Metal vapour flies straight from two sources in a vacuum chamber, and some would reach the lower part of the pump's mouth at the rear. Design a screen that stands on the deck and shades it. 20 a year.

Datum: the deck's top, on the chamber's axis; x right, y rear, z up. One source is a melt on the axis, at z = −9. The other is a small boat at x = −102, y = 10, z = 52. The pump's mouth is at y = 230. From the melt, shade everything there up to z = 140; from the boat, up to z = 100; in both cases over x = ±135.

The deck has M5 threads at x = ±100, y = 147. A turning post in front reaches y = 121. Flakes build up, so the screen is taken out and blasted regularly.

Sight lines decide both sizes. The screen stands at y = 135, clear of the turning post, and is 87 mm high. From the melt, the line over its top meets the pump's mouth at (87 + 9) × 230 / 135 − 9 = 155 mm, above the 140 mm asked. From the boat it arrives at about 113 mm, above 100 mm.

The boat also sets the width, as it stands far to the left. The line past the left edge, at x = −138, reaches the mouth near x = −165, beyond −135. A mirrored right edge makes the screen 276 mm wide.

It is one piece of 1.5 mm stainless 304, cut by laser and bent once. No load acts on it, but thinner sheet would curl sooner under repeated blasting. Even 1.5 mm bows if only one face is blasted, so both faces are blasted alike. The 22 mm foot points rearward, away from the melt, and has two 5.5 mm holes on the deck's threads. Two screws free it for cleaning.

CAD program (build123d, mm):

```python
"""Rear shield. The origin lies on the deck's top, at the foot of the screen's front face: y = 0 here is y = 135 from the chamber's axis."""

from functools import cache
from math import radians, sin, tan
from build123d import *

UP = (0, 0, 1)
RIGHT = (1, 0, 0)
CUT = Mode.SUBTRACT
CLEAR = {3: 3.4, 4: 4.5, 5: 5.5, 6: 6.6, 8: 9, 10: 11, 12: 13.5, 16: 17.5}
BAFFLE_T = 1.5
SHIELD_SCREWS = 200


def at(x=0, y=0, z=0, way=UP, turn=0):
    """A place whose z points along way and, where way is level, whose y points up; then turned about its z."""
    across = Vector(UP).cross(Vector(way))
    return Location(Plane((x, y, z), x_dir=across if across.length > 1e-9 else RIGHT, z_dir=way)) * Rot(0, 0, turn)


def grid(xs, ys, zs):
    return [(x, y, z) for x in xs for y in ys for z in zs]


def span(size, middle=0):
    return (middle - size / 2, middle + size / 2)


def outline(corners):
    """A sketch through corners (x, y) or (x, y, radius)."""
    stations = []
    for k, corner in enumerate(corners):
        here, r = Vector(corner[:2]), corner[2] if len(corner) > 2 else 0
        back, on = ((Vector(other[:2]) - here).normalized() for other in (corners[k - 1], corners[(k + 1) % len(corners)]))
        half = radians(back.get_angle(on)) / 2
        stations.append([here + back * (r / tan(half)), here + (back + on).normalized() * (r / sin(half) - r), here + on * (r / tan(half))] if r else [here])
    with BuildSketch() as sketch:
        with BuildLine():
            for before, station in zip(stations[-1:] + stations, stations):
                if (station[0] - before[-1]).length > 1e-6:
                    Line(before[-1], station[0])
                if len(station) == 3:
                    ThreePointArc(*station)
        make_face()
    return sketch.sketch


def prism(corners, depth, place=Location(), mode=Mode.ADD):
    extrude(place * outline(corners), amount=depth, dir=Plane(place).z_dir, mode=mode)


def rod(d, starts, length, way=UP, mode=Mode.ADD):
    with Locations(*[at(*start, way) for start in (starts if isinstance(starts, list) else [starts])]):
        Cylinder(d / 2, length, align=(Align.CENTER, Align.CENTER, Align.MIN), mode=mode)


def drill(d, starts, depth, way=UP):
    rod(d, starts, depth, way, CUT)


def folded(path, t, width, place=Location()):
    """Bent sheet: path is one face, the metal lies to its left, and every inside radius is t."""
    ways = [(Vector(b) - Vector(a)).normalized() for a, b in zip(path, path[1:])]
    near, far = [], []
    for point, a, b in zip(path, ways[:1] + ways, ways + ways[-1:]):
        bend = a.cross(b).Z
        radii = (0, 0) if abs(bend) < 1e-9 else (2 * t, t) if bend > 0 else (t, 2 * t)
        other = Vector(point) + Vector(-a.Y - b.Y, a.X + b.X) * (t / (1 + a.dot(b)))
        near.append((*point, radii[0]))
        far.append((other.X, other.Y, radii[1]))
    prism(near + far[::-1], width, place)


def shield(length, height):
    folded([(0, height), (0, 0), (22, 0)], BAFFLE_T, length, at(-length / 2, 0, 0, RIGHT))
    drill(CLEAR[5], grid(span(SHIELD_SCREWS), [12], [0]), BAFFLE_T)


@cache
def make_rear_shield():
    with BuildPart() as piece:
        shield(276, 87)
    return piece.part


result = make_rear_shield()
```
